Please draw the upper half of the holder for the arm's oil compensator. That is a plastic cylinder, 96 mm in diameter and about 1.7 kg when full, lying level in the skid. Two holders share it, so we need 24 of these a year.

The lower half exists: a 20 mm thick saddle whose flat top lies level with the cylinder's axis. It has an M6 thread, 17 deep, 58 mm to each side of the axis, pointing up. Your part must press the cylinder into the saddle and lift off upward for service. Reckon with 3 g when the vehicle is hoisted, so 50 N over both. It lives in sea water.

The load is small, so grip and corrosion decide. HDPE takes up no water, doesn't score the plastic cylinder, and is routed from 20 mm sheet to match the saddle.

The arch has the cylinder's 96 mm bore and 8 mm of wall over the crown. It ends 1 mm above the axis. That gap lets the screws squeeze the cylinder before the two halves meet, and since the arch spans less than half the circle, it lifts straight off.

The lugs are 35 mm high. An M6 × 50 passes through lug and gap and still has 14 mm in the saddle's thread. The 6.6 mm holes are drilled from above in a jig, at 58 mm, with nearly 7 mm of plastic towards the bore and nearly 6 outside. Radii of 7 mm blend crown and lugs.

The model, in CadQuery:

```python
"""Compensator yoke. The cylinder's axis is z, and y, here named AHEAD, points up."""

import cadquery as cq

PANEL_T = 20
SADDLE_BORE = 96
YOKE_LUG, SADDLE_GAP, SADDLE_SCREW_OUT = 35, 1, 10
CLEAR = {3: 3.4, 4: 4.5, 5: 5.5, 6: 6.6, 8: 9, 10: 11}
AHEAD = (0, 1, 0)
SIDES = (-1, 1)

half, top = SADDLE_BORE / 2 + 2 * SADDLE_SCREW_OUT - 1, SADDLE_GAP + YOKE_LUG

yoke = (
    cq.Workplane("XY")
    .box(2 * half, 2 * top, PANEL_T)
    .edges("|Z")
    .fillet(3)
    .union(cq.Workplane("XY").cylinder(PANEL_T, SADDLE_BORE / 2 + 8))
    .edges("|Z")
    .edges(
        cq.selectors.BoxSelector(
            (-SADDLE_BORE / 2, top - 0.01, -PANEL_T),
            (SADDLE_BORE / 2, top + 0.01, PANEL_T),
        )
    )
    .fillet(7)
    .cut(cq.Workplane("XY").cylinder(PANEL_T, SADDLE_BORE / 2))
)

ahead_half = (
    cq.Workplane("XY", origin=(0, SADDLE_GAP, 0))
    .box(2 * half + 2, SADDLE_BORE, PANEL_T + 2, centered=(True, False, True))
)
yoke = yoke.intersect(ahead_half)

saddle_screws = (
    cq.Workplane(cq.Plane((0, top, 0), (1, 0, 0), AHEAD))
    .pushPoints([(s * (SADDLE_BORE / 2 + SADDLE_SCREW_OUT), 0) for s in SIDES])
    .circle(CLEAR[6] / 2)
    .extrude(-top)
)

result = yoke.cut(saddle_screws)
```
